This panel closes the electronics bay of a walking trainer, right in front of the patient's legs. Technicians take it off from the patient's side. 150 a year; wiped daily with disinfectant.

x forward, y to the left, z up, from the floor under the drive axle. Low down it rests on the battery tray's steel rear wall, at x 330, with M4 nuts at y ±100, z 155. At the top it lies on a metal lip that slopes 53° from level and meets the deck at x 469, z 755; that lip has M4 nuts at y ±100, near x 458, z 741. The side covers stand 476 mm apart, but raised rims along their free edges, which the panel must pass, leave 464 mm. The patient needs the space behind x 320. The battery drops to the floor in that tray and slides out below, 108 mm high.

It carries a display (opening 62 × 96 mm), a 22 mm main switch and a 16 mm charging socket, facing up to the therapist. A flat service panel, 440 × 372 mm, covers the way to fuses and plugs, centred at z 370. Its four M5 screws go into ABS blocks with threaded inserts, 25 mm wide and 40 mm high, cemented on behind this panel.

Two flat faces do it: one upright at x 327, one sloping at 53° to the deck. A single bend of 40 mm radius joins them at about z 572, with no sharp edge at the patient's knees. That suits 3 mm ABS sheet, cut flat with all its openings and bent hot over a simple form. ABS insulates, wipes clean, and at 150 a year spares us a mould.

The width is 462 mm, which passes the rims with 1 mm clear on each side. Below the rims a slit of 7 mm stays open beside each cover. The lower edge is at z 130, so the battery passes beneath with 22 mm to spare, once the panel's two lower screws are out. Four 4.5 mm holes match the M4 nuts, and the panel then draws straight back.

The hatch is 370 × 340 mm with 15 mm corners. Its cover overlaps it by 35 mm at the sides, which leaves room for four screws at y ±206. Display, switch and socket sit in one row about halfway up the slope, with the socket at the right edge, where the charger's lead hangs clear of the screen.

CAD program (OpenSCAD, mm):

```openscad
// Cowl.

$fn = 96;
eps = 0.01;

SIDES = [-1, 1];  // right, left
CLEARANCE_M4 = 4.5;  // ISO 273 medium
CLEARANCE_M5 = 5.5;

WALL = 3;  // ABS panels
// held by four screws, it draws back towards the patient's place and bares all the electrics
COWL_X = 327;
COWL_LOW = 130;
COWL_KNEE = 572;
COWL_SLOPE = 53;
COWL_R = 40;
COWL_W = 462;
DECK_Z = 755;
DECK_LIP_SCREW = 17;
COWL_SCREW_Y = 100;
COWL_SCREW_Z = 155;
HATCH_Z = 370;
HATCH_OPENING = [370, 340];
HATCH_SCREWS = [412, 310];
HATCH_R = 15;
SLOPE_FITTINGS = [[105, 0, 22], [105, -200, 16]];  // main switch, charging socket: up the cowl's slope, y, thread
DISPLAY_AT = [110, -105];
DISPLAY_CUT = [62, 96];

COWL_FACE_HOLES = [  // z, y, diameter
    for (s = SIDES) [COWL_SCREW_Z, s * COWL_SCREW_Y, CLEARANCE_M4],
    for (i = SIDES, j = SIDES)
        [HATCH_Z + j * HATCH_SCREWS[1] / 2, i * HATCH_SCREWS[0] / 2, CLEARANCE_M5]
];
SLOPE_L = (DECK_Z - COWL_KNEE) / sin(COWL_SLOPE);
LIP_TOP = SLOPE_L + WALL / tan(COWL_SLOPE);
COWL_SLOPE_HOLES = [  // up the slope, y, diameter
    for (f = SLOPE_FITTINGS) [f[0], f[1], f[2] + 0.3],
    for (s = SIDES) [LIP_TOP - DECK_LIP_SCREW, s * COWL_SCREW_Y, CLEARANCE_M4]
];

BEND = 90 - COWL_SLOPE;
BEND_STEPS = 16;

// x and z of a point behind the cowl's slope
function on_slope(up, under) = [
    COWL_X + up * cos(COWL_SLOPE) + under * sin(COWL_SLOPE),
    COWL_KNEE + up * sin(COWL_SLOPE) - under * cos(COWL_SLOPE)
];

// the knee's arc, from the upright face to the slope
function knee(r) = [
    for (i = [0 : BEND_STEPS])
        let (a = 180 - BEND * i / BEND_STEPS)
        [COWL_X + COWL_R + r * cos(a),
         COWL_KNEE - COWL_R * tan(BEND / 2) + r * sin(a)]
];

module profile() {
    inner = knee(COWL_R - WALL);
    polygon(concat(
        [[COWL_X, COWL_LOW]],
        knee(COWL_R),
        [on_slope(SLOPE_L, 0), on_slope(SLOPE_L, WALL)],
        [for (i = [BEND_STEPS : -1 : 0]) inner[i]],
        [[COWL_X + WALL, COWL_LOW]]
    ));
}

// cuts a y, z outline through the upright face
module through_face() {
    translate([COWL_X - eps, 0, 0])
        rotate([90, 0, 90])
            linear_extrude(WALL + 2 * eps)
                children();
}

// cuts an outline, drawn up the slope and along y, through the slope
module through_slope() {
    translate([COWL_X, 0, COWL_KNEE])
        rotate([0, -COWL_SLOPE, 0])
            translate([0, 0, -WALL - eps])
                linear_extrude(WALL + 2 * eps)
                    children();
}

module cowl() {
    difference() {
        rotate([90, 0, 0])
            linear_extrude(COWL_W, center = true)
                profile();

        through_face() {
            translate([0, HATCH_Z])
                offset(r = HATCH_R)
                    square([HATCH_OPENING[0] - 2 * HATCH_R, HATCH_OPENING[1] - 2 * HATCH_R], center = true);
            for (h = COWL_FACE_HOLES)
                translate([h[1], h[0]])
                    circle(d = h[2]);
        }

        through_slope() {
            translate(DISPLAY_AT)
                square(DISPLAY_CUT, center = true);
            for (h = COWL_SLOPE_HOLES)
                translate([h[0], h[1]])
                    circle(d = h[2]);
        }
    }
}

cowl();
```
